Design the rear body panel of a robotic mower. With the front panel it floats over the chassis, 8 mm sideways and 6 mm up. Coordinates start on the ground under the rear axle; the nose is at −y.

- Cover the rear wheels: 192 mm in diameter, x ±140 to ±179, centre at y 0, z 96. Leave their outer faces open.
- Join the front panel along the plan line (±30, 61), (±62, 59), (±92, 51), (±128, 5), (±142, −88), (±156, −112). Its screw bosses face down at (±128.5, −52, 197) and (±103.7, 23, 197).
- Hold two 16 mm rubber sockets at (±82, 100), z 168 to 179.
- Carry a handle with its top at z 112, by screws at (±92, 171) and (±119.5, 154.5). Leave 25 mm for fingers above its grip, which is 100 mm wide.
- Let two chassis catches through at x ±62, z 118 to 134, reaching y 173.
- Handle load: 35 N upward, and 1 N m of twist each side.
- Sun and rain; 30,000 a year.

The floating panel must never touch a turning tyre. At the panel's lower front edge, the arch opening lies about 11 mm ahead of the tread, so nearly 3 mm remain after an 8 mm bump. The arches flare outward over the wheels and leave their faces open.

I mould the panel in ASA with a 3.5 mm wall, which needs no paint outdoors.

Four feet, 12 mm wide, hang on short webs and reach under the front panel's bosses. Their screws enter from below and stay hidden. Two cups on the inside take the rubber sockets.

The handle's screws pass through four tabs on the rear hem. Each tab is 13 mm wide and stands between two gussets, because the handle twists it as well as pulling.

Between the tabs the hem rises in an arch to z 140. That leaves 28 mm over the grip for fingers, and the same arch lets the chassis catches through. It is about 150 mm wide, so they stay clear when the panel moves sideways.

The model, in build123d:

```python
"""Rear cover."""

import math
from functools import cache
from build123d import *

def rect(w, h, x=0.0, y=0.0):
    return [(x - w / 2, y - h / 2), (x + w / 2, y - h / 2), (x + w / 2, y + h / 2), (x - w / 2, y + h / 2)]


CUT = Mode.SUBTRACT
KEEP = Mode.INTERSECT
SIDES = (1, -1)  # left (+x), right
DRAFT, SHUT_OFF = 1.5, 4  # degrees; the second where a mould's steel shuts on steel
BIG_CLEAR = 4.3
SKIN = 3.5  # wall
SEAM = 0.4  # gap between two panels
FORM_FOOT = 40
FORM = [
    ((0, -367), (0, -349, 148), (0, -326, 159), (0, -304, 167), (0, -262, 180), (0, -200, 192), 17),
    ((42, -365), (39, -347, 148), (36, -324, 159), (34, -303, 167), (22, -260, 180), (8, -198, 192), 17),
    ((82, -356), (76, -339, 148), (69, -316, 159), (63, -296, 169), (43, -252, 182), (16, -192, 193), 17),
    ((119, -335), (110, -321, 149), (99, -300, 162), (85, -276, 177), (61, -234, 186), (23, -181, 195), 17),
    ((149, -305), (139, -295, 152), (123, -274, 169), (100, -243, 187), (74, -206, 193), (28, -165, 198), 17),
    ((170, -267), (158, -259, 160), (138, -238, 179), (108, -204, 196), (82, -174, 199), (32, -143, 202), 16),
    ((178, -222), (165, -217, 174), (144, -196, 189), (112, -163, 205), (86, -138, 205), (34, -118, 208), 14),
    ((178, -170), (164, -167, 189), (144, -146, 200), (113, -114, 212), (87, -98, 211), (35, -90, 212), 12),
    ((178, -110), (161, -106, 201), (142, -88, 207), (112, -62, 216), (87, -54, 215), (35, -62, 215), 12),
    ((173, -45), (155, -42, 205), (137, -28, 210), (108, -14, 218), (85, -14, 218), (35, -36, 216), 12),
    ((166, 15), (148, 18, 207), (127, 24, 214), (98, 22, 218), (78, 14, 220), (33, -14, 217), 14),
    ((160, 72), (140, 76, 208), (111, 64, 223), (82, 44, 220), (65, 28, 221), (29, -2, 218), 17),
    ((148, 124), (124, 120, 206), (85, 84, 228), (62, 54, 222), (48, 35, 222), (23, 5, 218), 20),
    ((114, 166), (94, 149, 201), (56, 91, 231), (42, 58, 223), (32, 38, 222), (16, 9, 218), 22),
    ((60, 186), (49, 161, 200), (28, 93, 231), (21, 60, 223), (16, 39, 222), (8, 11, 218), 22),
    ((0, 190), (0, 164, 200), (0, 94, 231), (0, 60, 223), (0, 39, 222), (0, 11, 218), 22)]
CREASE_BLENDS = (5, 3, 5)
FORM_STEPS = (9, 7, 2, 3, 2, 3, 2, 9)  # sections along the side, the shoulder, and each blend and run after it
SCOOP_X = 155.5
SCOOP_LEAN = 0.06
SCOOP_RIM = (147, -80, 202)  # a point of the set-in flank's upper edge, on the inside
LEDGE = (-270, 113, 0.165)
FENDER_EDGE = [(-123, 40), (-122, 90), (-121, 125), (-117, 151), (-104, 175), (-82, 191), (-52, 201), (-13, 206), (27, 207), (57, 201), (84, 184), (104, 162), (116, 138), (123, 95), (126, 40)]
FENDER_ROOT = [(-137, 40), (-135, 90), (-134, 130), (-130, 158), (-119, 183), (-94, 197), (-55, 203), (-13, 206), (27, 207), (59, 202), (88, 186), (109, 164), (122, 139), (129, 95), (132, 40)]
ARCH = [(-109, 30), (-107, 80), (-105, 117), (-100, 143), (-85, 167), (-61, 185), (-33, 195), (2, 199), (34, 199), (61, 191), (82, 174), (97, 155), (105, 135), (110, 90), (113, 30)]
FENDER_ROOT_X, FENDER_EDGE_X, FENDER_FACE_X, FENDER_LEAN = 151, 167, 175, 0.05
COVER_SEAM = [(30, 61), (62, 59), (92, 51), (128, 5), (142, -88), (156, -112), (200, -112)]
COVER_LOW = 112
COVER_HEM = [(-200, COVER_LOW), (0, COVER_LOW), (20, 141), (123, 141), (141, COVER_LOW), (250, COVER_LOW)]
COVER_FEET = [(128.5, -52, 8.5), (103.7, 23, 38)]  # rear cover to front panel: screw, and the way to the seam in degrees
FOOT_Z = 197
HAND_ARCH = [(79, COVER_LOW - 10), (74, 140)]  # in the rear hem, over the grip: half width and z
HANDLE_TABS, TAB_W = [(92, 171, -110), (119.5, 154.5, -133)], 13  # rear cover to handle: screw, and the way to the wall in degrees
POSTS = [(80, -240), (82, 100)]
SOCKET_D = 16
SOCKET_Z = 166
SOCKET_H = 13
SOCKET_WALL = 2.4


def both(points):
    """Each point, and its mirror image on the right."""
    return [(s * p[0], *p[1:]) for p in points for s in SIDES]


def whole(half):
    """A symmetric outline from its left half."""
    return [*half, *((-p[0], *p[1:]) for p in half[::-1] if p[0])]


def polar(r, degrees, x=0.0, y=0.0):
    return x + r * math.cos(math.radians(degrees)), y + r * math.sin(math.radians(degrees))


def lean(height):
    """How far a shut-off leans over a height."""
    return height * math.tan(math.radians(SHUT_OFF))


def grown(points, by):
    """An outline moved outward."""
    flat = [Vector(p[0], p[1]) for p in points]
    turn = math.copysign(1, sum(a.cross(b).Z for a, b in zip(flat, flat[1:] + flat[:1])))
    out = []
    for k, p in enumerate(flat):
        a, b = ((q - r).normalized().cross(Vector(0, 0, turn)) for q, r in ((p, flat[k - 1]), (flat[(k + 1) % len(flat)], p)))
        q = p + (a + b) * (by / (1 + a.dot(b)))
        out.append((q.X, q.Y, *points[k][2:]))
    return out


def outline(points, r=0.0, grow=0.0, plane=Plane.XY):
    """A closed outline with corners of radius r (one, or one for each), grown outward."""
    flat = [Vector(*p) for p in grown(points, grow)]
    turn = sum(a.cross(b).Z for a, b in zip(flat, flat[1:] + flat[:1]))
    corners = []
    for k, p in enumerate(flat):
        a, b = (flat[k - 1] - p).normalized(), (flat[(k + 1) % len(flat)] - p).normalized()
        radius, half = r[k] if isinstance(r, (list, tuple)) else r, math.radians(a.get_angle(b)) / 2
        radius = radius and max(radius + grow * math.copysign(1, b.cross(a).Z * turn), 0.2)
        run = radius / math.tan(half)
        corners.append([p + a * run, p + (a + b).normalized() * (radius / math.sin(half) - radius), p + b * run] if radius else [p])
    edges = []
    for this, following in zip(corners, corners[1:] + corners[:1]):
        if len(this) > 1:
            edges.append(Edge.make_three_point_arc(*this))
        edges.append(Edge.make_line(this[-1], following[0]))
    return plane.from_local_coords(Wire(edges))


def strip(a, b, w):
    """The outline of a rib from a to b."""
    n = (Vector(*b) - Vector(*a)).normalized().cross(Vector(0, 0, w / 2))
    return [(p[0] + s * n.X, p[1] + s * n.Y) for p, s in ((a, 1), (b, 1), (b, -1), (a, -1))]


def prism(points, z0, z1, r=0.0, grow=0.0, draft=DRAFT, plane=Plane.XY):
    """An outline at z0, drawn to z1; it narrows that way by the draft."""
    taper = abs(z1 - z0) * math.tan(math.radians(draft))
    if not draft:
        return Solid.extrude(Face(outline(points, r, grow, plane.offset(z0))), plane.z_dir * (z1 - z0))
    return Solid.make_loft([outline(points, r, grow, plane.offset(z0)), outline(points, r, grow - taper, plane.offset(z1))], ruled=True)


def across(points, x0=-250.0, x1=250.0, r=0.0):
    """A side view (y, z), drawn along x."""
    return prism(points, x0, x1, r, draft=0, plane=Plane.YZ)


def along(points, y0, y1, r=0.0, grow=0.0, draft=0.0):
    """A front view (x, z), drawn along y."""
    return prism(points, -y0, -y1, r, grow, draft, Plane.XZ)


def turned(profile, at=(0, 0), r=0.0):
    """A section (radius, z), turned about an upright axis."""
    return Solid.revolve(Face(outline(profile, r, plane=Plane.XZ)), 360, Axis.Z).moved(Location((*at[:2], 0)))


def peg(at, d, z0, z1, draft=0.5, lead=0.0):
    """A boss or core pin of diameter d at z0 that narrows toward z1; lead: a chamfer that widens it at z0."""
    way, tip = math.copysign(1, z1 - z0), d / 2 - abs(z1 - z0) * math.tan(math.radians(draft))
    mouth = [(d / 2 + lead, z0), (d / 2, z0 + way * lead)] if lead else [(d / 2, z0)]
    return turned([(0, z0), *mouth, (tip, z1), (0, z1)], at)


def edges_near(solid, *points):
    """The edge next to each point of the left side, and to its mirror image."""
    return [solid.edges().sort_by_distance((side * x, y, z))[0] for x, y, z in points for side in SIDES]


def pair(solid):
    return [solid, solid.mirror(Plane.YZ)]


def loop(points):
    return Edge.make_spline([Vector(*p) for p in points], periodic=True, parameters=list(range(len(points) + 1)))


def form_profile(row):
    """One station of the form from foot to crown: straight runs with blended corners, in even steps."""
    corners = [Vector(*row[0], FORM_FOOT), *map(Vector, row[1:6])]
    path, last = [], corners[0]
    for k, blend in enumerate((row[6], *CREASE_BLENDS), 1):
        start, end = (corners[k] + (corners[k + step] - corners[k]).normalized() * blend for step in (-1, 1))
        path += [Edge.make_line(last, start), Edge.make_bezier(start, corners[k], end)]
        last = end
    stretches = [path[0], Wire(path[1:3]), *path[3:], Edge.make_line(last, corners[-1])]
    return [stretch @ (i / steps) for stretch, steps in zip(stretches, FORM_STEPS) for i in range(steps)] + corners[-1:]


@cache
def form(offset):
    """The mower's form as one solid, moved outward by offset."""
    left = [form_profile(row) for row in FORM]
    net = left + [[Vector(-p.X, p.Y, p.Z) for p in station] for station in left[-2:0:-1]]
    (_, y0, z0), (_, y1, z1), stations = FORM[0][5], FORM[-1][5], []
    for before, station, after in zip(net[-1:] + net, net, net[1:] + net):
        steps = [(b - a).normalized() for a, b in zip(station, station[1:])]
        moved = [p + (b - a).cross(u + v).normalized() * offset for a, p, b, u, v in zip(before, station, after, steps[:1] + steps, steps + steps[-1:])]
        foot, crown = moved[0], moved[-1]
        foot, crown = Vector(foot.X, foot.Y, FORM_FOOT + offset), Vector(crown.X, crown.Y, z0 + offset + (crown.Y - y0) * (z1 - z0) / (y1 - y0))
        n, inner = FORM_STEPS[0], moved[FORM_STEPS[0]:-FORM_STEPS[0]]
        stations.append([foot + (inner[0] - foot) * (i / n) for i in range(n)] + inner + [inner[-1] + (crown - inner[-1]) * (i / n) for i in range(1, n + 1)])
    return Solid.make_loft([Wire([loop(ring)]) for ring in zip(*stations)])


def flank_x(z, grow=0.0):
    return SCOOP_X - SCOOP_LEAN * (z - LEDGE[1]) - grow


def arch_wire(points, x, grow=0.0):
    moved = [(x, y, z) for y, z in grown(points, grow)]
    return Wire([Edge.make_spline(moved, parameters=list(range(len(moved)))), Edge.make_line(moved[-1], moved[0])])


def fender(grow, inner_x=105):
    """The left wheel arch as a solid, flaring into the flank."""
    beyond = [(a + (a - b), c + (c - d)) for (a, c), (b, d) in zip(FENDER_EDGE, FENDER_ROOT)]
    return Solid.make_loft([arch_wire(FENDER_ROOT, inner_x, grow), arch_wire(FENDER_ROOT, FENDER_ROOT_X + grow / 2, grow),
                            arch_wire(beyond, 2 * FENDER_EDGE_X - FENDER_ROOT_X + grow / 2, grow)], ruled=True)


def arch_opening(grow=0.0):
    return Solid.extrude(Face(arch_wire(ARCH, 138, grow)), (80, 0, 0))


def behind_seam(grow):
    """All that lies behind the seam of front panel and rear cover; its face leans back by a degree."""
    return prism(whole([*COVER_SEAM, (200, 250)]), 20, 260, grow=grow + 190 * math.tan(math.radians(1)), draft=1)


def socket_boss(at):
    """The seat of a post's rubber socket."""
    r, mouth, top = SOCKET_D / 2, SOCKET_Z + 2, SOCKET_Z + SOCKET_H
    return turned([(r + 0.6, mouth), (r + SOCKET_WALL, mouth), (r + SOCKET_WALL + 0.7, 240), (r - 1.4, 240), (r - 0.8, top), (r - 0.12, top), (r, mouth + 0.6)], at)


def beside_flank(depth, end=80):
    return along([(flank_x(95, depth), 95), (220, 95), (220, 260), (flank_x(260, depth), 260)], -160, end)


def cover_body(depth, trim=None):
    """The rear cover's solid form at a depth under its outside."""
    face = along([(FENDER_FACE_X - depth, 30), (220, 30), (220, 260), (FENDER_FACE_X - depth - 230 * FENDER_LEAN, 260)], -200, 200)
    arch = fender(-depth).cut(face).solid()
    if depth:
        arch = arch.fillet(depth / 2, arch.edges().filter_by_position(Axis.Z, COVER_LOW, 260).sort_by(Axis.X)[-1:])
    with BuildPart() as body:
        add(form(-depth))
        add(across(rect(360, 200, 30, 200 - depth)), mode=KEEP)
        add(pair(beside_flank(depth)), mode=CUT)
        if trim:
            add(trim, mode=KEEP)
        add(pair(arch))
        if depth == SKIN:
            fillet(edges_near(body.part, SCOOP_RIM), SKIN / 2)
    return body.part


def cover_hem(grow):
    return [across([(-200, 20), *((y, z + grow) for y, z in COVER_HEM), (250, 20)]), *pair(arch_opening(grow)), along(whole(HAND_ARCH), 150, 250, (0, 12, 12, 0), grow)]


def handle_tab(at):
    """A tab on the rear hem, between two gussets."""
    half, top = TAB_W / 2, COVER_LOW + SKIN
    gussets = [Solid.make_loft([outline(strip((start, v), (11, v), t), plane=Plane.XY.offset(z)) for z, start, t in ((top - 1, -0.5, 2), (top + 11, 9.6, 1.7))], ruled=True) for v in (half - 1.3, 1.3 - half)]
    tab = prism(rect(half + 11, TAB_W, (11 - half) / 2), COVER_LOW, top, (half - 0.1, 0, 0, half - 0.1))
    return tab.fuse(*gussets).moved(Location((*at[:2], 0), (0, 0, at[2])))


def cover_foot_plan(foot, start, end, width):
    return strip(*(polar(r, foot[2], *foot[:2]) for r in (start, end)), width)


def foot_loft(foot, *plans):
    """A solid over a foot through plans (z, start, end, width)."""
    return Solid.make_loft([outline(cover_foot_plan(foot, *plan), plane=Plane.XY.offset(z)) for z, *plan in plans], ruled=True)


def cover_web(foot):
    """The web that hangs from the seam down to a foot; its edges lean as shut-offs."""
    low, high, wide = FOOT_Z - SKIN, 225, 14.2
    return foot_loft(foot, (low, 8, 11, wide), (high, 7.6, 11.4, wide + 2 * lean(high - low)))


with BuildPart() as room:
    add(cover_body(SKIN))
    add([socket_boss(p) for p in both(POSTS[1:])], mode=CUT)
    add([web for foot in COVER_FEET for web in pair(cover_web(foot))], mode=CUT)
with BuildPart() as cover:
    add(cover_body(0, behind_seam(-SEAM / 2)))
    for hem in cover_hem(0):
        add(hem, mode=CUT)
    add([tab for at in HANDLE_TABS for tab in pair(handle_tab(at))])
    add([peg(p, BIG_CLEAR, COVER_LOW - 1, COVER_LOW + SKIN + 1, 0) for p in both(HANDLE_TABS)], mode=CUT)
    add(room.part, mode=CUT)
    for foot in COVER_FEET:  # feet that reach under the front panel's bosses
        add(pair(prism(cover_foot_plan(foot, -6, 10, 12), FOOT_Z, FOOT_Z - SKIN, (4, 0, 0, 4), draft=0)))
    add([peg(p, BIG_CLEAR, FOOT_Z - 4, FOOT_Z + 1, 0) for p in both(COVER_FEET)], mode=CUT)
    fillet(edges_near(cover.part, (FENDER_ROOT_X - 10, *FENDER_ROOT[9])), SKIN / 2)  # the arches' roots behind the axle
    fillet([edge for edge in cover.edges() if edge.is_closed and edge.center().Z > FOOT_Z + 1], 1.2)  # the roots of the sockets' bosses

result = cover.part
```
